- Drives the slewing ring that turns a one-tonne pallet on a robot.
- Datum: the shoulder on the gearbox's output shaft, z up.
- Shaft: 20 diameter, ending at z 35.5, with a 6 × 6 × 32 key sunk 3.5 and an M6 thread in its end.
- Ring: 140 outer teeth, module 3, 20° pressure angle, from z 15 to 35. Centre distance 240.
- Up to z 7 the shaft stands in a 60 mm hole in the platform. A turning plate passes over everything at z 45.
- Torque on the shaft: 22 N m rated, 57 N m peak, both ways, with many stops.
- Greased at assembly, behind a guard.
- Quantity: 400 a year.

Centre distance and module leave no choice of tooth number: 2 × 240 / 3 − 140 = 20. At 20° that many teeth need no undercut.

The teeth are 22 wide, from z 14 to 36, so they cover the ring's 20 with 1 to spare at each end. At the peak the tooth force is 57 / 0.03 = 1900 N, about 100 MPa at the root. Frequent reversals wear the flanks, so the steel is 16MnCr5, hobbed and case hardened, with the bore ground afterwards.

The teeth are 66 across and can't enter the 60 hole. A plain hub of 35 × 14 reaches down through it to the shoulder. The keyway runs through hub and teeth, and the key's flank sees 5700 N on 65 mm², 88 MPa. The whole is 36 long, 0.5 more than the shaft, so a washer on the end clamps the pinion and not the shaft.

The model, in build123d:

```python
"""Turn pinion. Here z = 0 is the underside of the teeth, 14 above the shaft's shoulder; the hub hangs under it."""

import math
from build123d import *

BACKLASH = 0.1
PINION_HUB = (35, 14)
KEYS = {"gear": (8, 7, 36, 4), "crank": (8, 7, 18, 4), "pinion": (6, 6, 50, 3.5), "turn": (6, 6, 32, 3.5)}  # DIN 6885: width, height, length, depth in the shaft
TURN_MODULE = 3
TURN_TEETH = 20
TURN_W = 22
TURN_BORE = 20
LEAD_IN = 0.5
UP = (0, 0, 1)
DOWN = (0, 0, -1)
UNDER = (Align.CENTER, Align.CENTER, Align.MAX)
CUT = Mode.SUBTRACT
SIDES = (1, -1)


def sin(angle):
    return math.sin(math.radians(angle))


def cos(angle):
    return math.cos(math.radians(angle))


def tan(angle):
    return math.tan(math.radians(angle))


def at(origin, z_dir=UP, x_dir=None):
    """A place with its z along z_dir."""
    return Plane(origin=origin, x_dir=x_dir, z_dir=z_dir).location


def bore(d, depth):
    Cylinder(d / 2, depth, align=UNDER, mode=CUT)


def sunk(d, mouth):
    """A 90 degree countersink or lead-in from the diameter mouth down to d."""
    Cone(d / 2, mouth / 2, (mouth - d) / 2, align=UNDER, mode=CUT)


def seat(d, depth):
    """A bore that something fits, with its lead-in."""
    bore(d, depth)
    sunk(d, d + 2 * LEAD_IN)


def turned(points, mode=Mode.ADD):
    """Revolves a closed outline of (diameter, z) points about z."""
    with BuildSketch(Plane.XZ) as section:
        Polygon(*[(d / 2, z) for d, z in points], align=None)
    revolve(section.sketch, Axis.Z, mode=mode)


def gear_section(module, teeth, phase=0):
    """Involute teeth of 20 degrees, the first one at the angle phase."""
    pitch_r = module * teeth / 2
    base_r, tip_r, root_r = pitch_r * cos(20), pitch_r + module, pitch_r - 1.25 * module

    def flank(r, k, side):
        roll = math.acos(min(base_r / r, 1))
        half = (math.pi * module / 2 - BACKLASH) / (2 * pitch_r) + tan(20) - math.radians(20) - math.tan(roll) + roll
        angle = phase + 360 * k / teeth + side * math.degrees(half)
        return r * cos(angle), r * sin(angle)

    low = max(base_r, root_r)
    edges = []
    for k in range(teeth):
        for side in SIDES:
            edges.append(Edge.make_three_point_arc(*(flank(r, k, side) for r in (low, (low + tip_r) / 2, tip_r))))
            if low > root_r:
                edges.append(Edge.make_line(flank(root_r, k, side), flank(low, k, side)))
        edges.append(Edge.make_line(flank(tip_r, k, -1), flank(tip_r, k, 1)))
        edges.append(Edge.make_line(flank(root_r, k, 1), flank(root_r, k + 1, -1)))
    return Face(Wire(edges))


def keyway_top(d, key):
    """From the axis to the bottom of a hub's keyway."""
    return d / 2 + key[1] - key[3] + 0.3


def hub_keyway(d, key, length):
    Box(keyway_top(d, key), key[0], length, align=(Align.MIN, Align.CENTER, Align.MIN), mode=CUT)


module = TURN_MODULE
teeth = TURN_TEETH
width = TURN_W
d = TURN_BORE
key = KEYS["turn"]
journal = ()

section, length = gear_section(module, teeth), PINION_HUB[1] + (journal[-1][1] if journal else width)
with BuildPart() as part:
    extrude(section, width, dir=UP)
    Cylinder(PINION_HUB[0] / 2, PINION_HUB[1], align=UNDER)
    if journal:
        turned([(0, width), *journal, (0, journal[-1][1])])
    with Locations(at((0, 0, -PINION_HUB[1]), DOWN)):
        seat(d, length)
    with Locations((0, 0, -PINION_HUB[1])):
        hub_keyway(d, key, length)

result = part.part
```
